In a lockable switch a swinging arm must turn a padlock flag by about 85 degrees, and this part passes the motion on. It is screwed under the flag's 38 mm hub by two M5 screws, 21 mm apart, which reach 5.5 mm beyond the hub. The arm crosses the part's plane as a section 6 mm thick and up to 9 mm wide, and moves along a straight line 41 mm from the flag's axis, from 30 mm on one side of it to 51 on the other. With the arm at the 30 mm end, the line through the two screws leans 36° toward it from square to the arm's path. When the flag is padlocked and someone forces the switch, the arm presses with about 300 N at the 30 mm end. The yearly need is 1,000, and the mechanism runs dry indoors.

The arm's distance from the axis changes from 51 mm to 41 and out to 65, so a fixed pin joint is impossible; an open slot lets it slide. The slot runs from 35 to 66.5 mm.

The arm's section keeps its direction while the slot turns round it, so the slot must pass the diagonal: √(6² + 9²) = 10.8 mm. At 12.2 mm it has 1.4 to spare, which appears as play at the flag.

Each prong is 6 x 6 mm. Locked, the arm presses 16 mm from the slot's root: 300 x 16 / 36 = 133 MPa, well within S355.

The 6 mm plate also gives the M5 screws all of their 5.5 mm of thread, so no nuts are needed. The round end matches the hub's 38 mm. Laser cutting gives the whole outline; only the two holes are tapped, and the part is zinc plated.

The model, in FreeCAD:

```python
"""Fork."""

import FreeCAD as App
import Part
from FreeCAD import Vector
from math import atan2, cos, degrees, radians, sin


def polar(r, angle):
    return r * cos(radians(angle)), r * sin(radians(angle))


THICK = 6
PLAY = 0.3
AXLE_X = 80
HUB_D = 38
HUB_SCREWS = 10.5
FLAG_AT = (68, 44)
FLAG_OFF = 126
POLE_PITCH = 35
BLADE_T = 3
POLES = [-46 + k * POLE_PITCH for k in range(4)]  # the switch's poles, along its axle; the arm's place is counted from the third
FAR_SPACER = 56
ARM_Y = POLES[2] + BLADE_T / 2 + FAR_SPACER + 2 * PLAY + THICK
ARM_OFF = 117
ARM_R = 90
FORK_R = (35, 66.5)
FORK_GAP = 12.2
FORK_OFF = degrees(atan2(ARM_Y - THICK / 2 - FLAG_AT[1], AXLE_X + polar(ARM_R, ARM_OFF)[0] - FLAG_AT[0]))


def rounded_plate(x, length, width, r):
    """Plate from x along +x, centred on y = 0, with rounded corners."""
    plate = Part.makeBox(length, width, THICK, Vector(x, -width / 2, 0))
    corners = [e for e in plate.Edges if e.BoundBox.ZLength > THICK / 2]
    return plate.makeFillet(r, corners)


def hub_holes(d, step=90, start=0):
    return [Part.makeCylinder(d / 2, THICK, Vector(*polar(HUB_SCREWS, start + a), 0))
            for a in range(0, 360, step)]


hub = Part.makeCylinder(HUB_D / 2, THICK)
blade = rounded_plate(0, FORK_R[1], FORK_GAP + 12, 2)
gap = rounded_plate(FORK_R[0], 2 * (FORK_R[1] - FORK_R[0]), FORK_GAP, 2)

part = hub.fuse(blade).removeSplitter()
part = part.cut([gap] + hub_holes(5, 180, FLAG_OFF - FORK_OFF))

result = part.removeSplitter()
Part.show(result)
```
